Front for a lockable hanging-file drawer, 60,000 a year. Datum: middle of the lower edge, outer face; y inward, z up.

- Opening: x ±167.5, z −2 to 278; gaps 1.5 to 3.
- Drawer sides: outer faces x ±165.5, from y 28, up to z 233.
- Folder rods, 324 long, lie across at z 245 and mustn't slide forward off the sides.
- Fixed tracks, 17 high, cross both side planes at z 170, from y 9.7 back.
- A fixed strike fills x 120 to 170, y 9.5 to 34.5, z 270.5 to 272, but for the cam's slot: 37 × 6.5, centred on x 142.5, y 21.75. The drawer front above has the same slot.
- The drawer can overrun 3.5 inwards.
- Lock: 16 diameter, clips 18 across and 4 wide, at x 153, z 250. Its cam, 33 long, 12 wide, 2.5 thick, centred on y 21.75, swings from −x to upright and must be backed by this front if someone pulls the locked drawer.
- Handle: M4 screws at x ±48, z 85; 40 N. A 0.8 mm stiffener, 331 × 24 × 17, is welded in behind it and carries the pull to the side flanges.

I make it a shallow box of 0.5 mm DC01, pierced and blanked at one stroke, folded, then welded to the drawer and painted. It is 332 × 276 mm, which leaves 1.5 mm at each side and 2 mm above and below.

The side flanges are 42 mm deep, so they lap the drawer sides by 14 mm for spot welds. A notch 22 mm high lets the track through. It starts at y 6, which leaves 3.7 mm for the overrun. Near the top the flanges shrink to 5 mm, 4.5 mm short of the strike. Between the two, a small ear turns inward to x 157.5 and stands 8 mm above the rods, whose ends reach x 162.

The top flange passes over the strike with 2 mm to spare. It is 42 mm deep and hemmed, because the cam rises through it. Its slot is 5.5 mm wide, 1.5 mm clear on each side of the cam. Under a hard pull the cam bends that far, then leans on the flange and spares the lock.

The part in FreeCAD (millimetres):

```python
"""Lock front."""

import FreeCAD as App
import Part
from FreeCAD import Vector
from math import sqrt

T = 0.5  # sheet of case and drawers
FRONT_W = 332
FILE_H = 276
FRONT_LAP, NARROW = 42, 5  # deep flanges, top of a side flange
FILE_HANDLE_Z = 85
NOTCH_Y, FRONT_NOTCH = 6, 22  # in a side flange, to pass the track
SIDE_Y = 28
HEM = 6
FOLDER_Z = 245
EAR_X, EAR_Y, EAR_ZS = 157.5, SIDE_Y - T, (FOLDER_Z - 9, FOLDER_Z + 8)  # stops the folders' 324 rods at the front of the drawer sides' top edges
FILE_WALL = FOLDER_Z - 12
FILE_RUN = 170
BACK_DROP = 8  # from FILE_WALL down to the end of the deep side flange, and from the ear up to its narrow top
HANDLE_PITCH = 96
LOCK_X, LOCK_Z = FRONT_W / 2 - 13, FILE_H - 26
LOCK_D = 16
LOCK_L = 13
CLIP_W = 4
CLIP_X = 9
CAM_T = 2.5
CAM_CRANK = 7.5
SLOT_X, SLOT_Y, SLOT_L, SLOT_R = LOCK_X - 10.5, LOCK_L + CAM_CRANK + CAM_T / 2, 37, 1
OWN_SLOT = (SLOT_L, CAM_T + 3)  # in the lock front; under a hard pull it backs the cam and spares the lock
SCREW_HOLE = 4.5


def bent(points, t=T):
    """Section of bent sheet that lies to the left of a line with square left turns; the inside radius is one thickness."""
    ways = [(b - a).normalize() for a, b in zip(points, points[1:])]
    bends = [(p + (v - u) * (2 * t), u, v) for p, u, v in zip(points[1:-1], ways, ways[1:])]
    first, last = points[0] + ways[1] * t, points[-1] - ways[-2] * t  # inside corners of the two ends

    outside = [(c - v * (2 * t), c + (u - v) * (sqrt(2) * t), c + u * (2 * t)) for c, u, v in bends]
    inside = [(c + u * t, c + (u - v) * (t / sqrt(2)), c - v * t) for c, u, v in reversed(bends)]

    edges = []
    here = points[0]
    for arcs, ends in ((outside, (points[-1], last)), (inside, (first, points[0]))):
        for start, middle, end in arcs:
            if (start - here).Length > 0.001:
                edges.append(Part.makeLine(here, start))
            edges.append(Part.Arc(start, middle, end).toShape())
            here = end
        for end in ends:
            edges.append(Part.makeLine(here, end))
            here = end
    return Part.Face(Part.Wire(edges))


# The lock front's top flange is deep and hemmed: it passes over the strike and takes the cam.
FRONT_SECTION = [(FRONT_LAP - HEM, FILE_H - 4 * T), (FRONT_LAP, FILE_H - 4 * T), (FRONT_LAP, FILE_H),
                 (0, FILE_H), (0, 0), (FRONT_LAP, 0)]
FRONT_PLAN = [(-FRONT_W / 2, FRONT_LAP), (-FRONT_W / 2, 0), (FRONT_W / 2, 0), (FRONT_W / 2, FRONT_LAP)]
EAR = [(FRONT_W / 2, EAR_Y - 3 * T), (FRONT_W / 2, EAR_Y), (EAR_X, EAR_Y)]

# Free edge of a front's side flange (y, z): notched for the track, narrow at the top to pass the strike.
low, high, root = FILE_RUN - FRONT_NOTCH / 2, FILE_RUN + FRONT_NOTCH / 2, EAR[0][1]
FLANGE_OUTLINE = [
    (FRONT_LAP, 2 * T), (FRONT_LAP, low), (NOTCH_Y, low), (NOTCH_Y, high), (FRONT_LAP, high),
    (FRONT_LAP, FILE_WALL - BACK_DROP), (root, EAR_ZS[0] - 2 * T), (root, EAR_ZS[1] + 2 * T),
    (NARROW, EAR_ZS[1] + BACK_DROP), (NARROW, FILE_H - 2 * T),
]

# A file front's ears close the folder edges, and leave a driver's way to the cam screw.
outline = [(0, 2 * T), *FLANGE_OUTLINE, (0, FILE_H - 2 * T), (0, 2 * T)]
flange_profile = Part.Face(Part.makePolygon([Vector(-FRONT_W, y, z) for y, z in outline]))
flange_profile = flange_profile.extrude(Vector(2 * FRONT_W, 0, 0))
ear = bent([Vector(x, y, EAR_ZS[0]) for x, y in EAR]).extrude(Vector(0, 0, EAR_ZS[1] - EAR_ZS[0]))
flanges = bent([Vector(2 * T - FRONT_W / 2, y, z) for y, z in FRONT_SECTION])
flanges = flanges.extrude(Vector(FRONT_W - 4 * T, 0, 0))

handle_holes = [
    Part.makeCylinder(SCREW_HOLE / 2, T, Vector(x, 0, FILE_HANDLE_Z), Vector(0, 1, 0))
    for x in (-HANDLE_PITCH / 2, HANDLE_PITCH / 2)
]

# For a 16 mm snap-in lock, with a notch for each wing clip.
clip_l, clip_w = 2 * CLIP_X + 0.2, CLIP_W + 0.2
lock_hole = Part.makeCylinder(LOCK_D / 2 + 0.1, T, Vector(LOCK_X, 0, LOCK_Z), Vector(0, 1, 0)).fuse(
    Part.makeBox(clip_l, T, clip_w, Vector(LOCK_X - clip_l / 2, 0, LOCK_Z - clip_w / 2))
)

cam_slot = Part.makeBox(*OWN_SLOT, T, Vector(SLOT_X - OWN_SLOT[0] / 2, SLOT_Y - OWN_SLOT[1] / 2, FILE_H - T))
cam_slot = cam_slot.makeFillet(
    SLOT_R, [e for e in cam_slot.Edges if abs(e.Vertexes[0].Z - e.Vertexes[1].Z) > T / 2]
)

result = (
    bent([Vector(x, y, 2 * T) for x, y in FRONT_PLAN])
    .extrude(Vector(0, 0, FILE_H - 4 * T))
    .common(flange_profile)
    .fuse(ear)
    .fuse(ear.mirror(Vector(0, 0, 0), Vector(1, 0, 0)))
    .fuse(flanges)
    .removeSplitter()
    .cut(handle_holes)
    .cut(lock_hole)
    .cut(cam_slot)
    .removeSplitter()
)
Part.show(result)
```
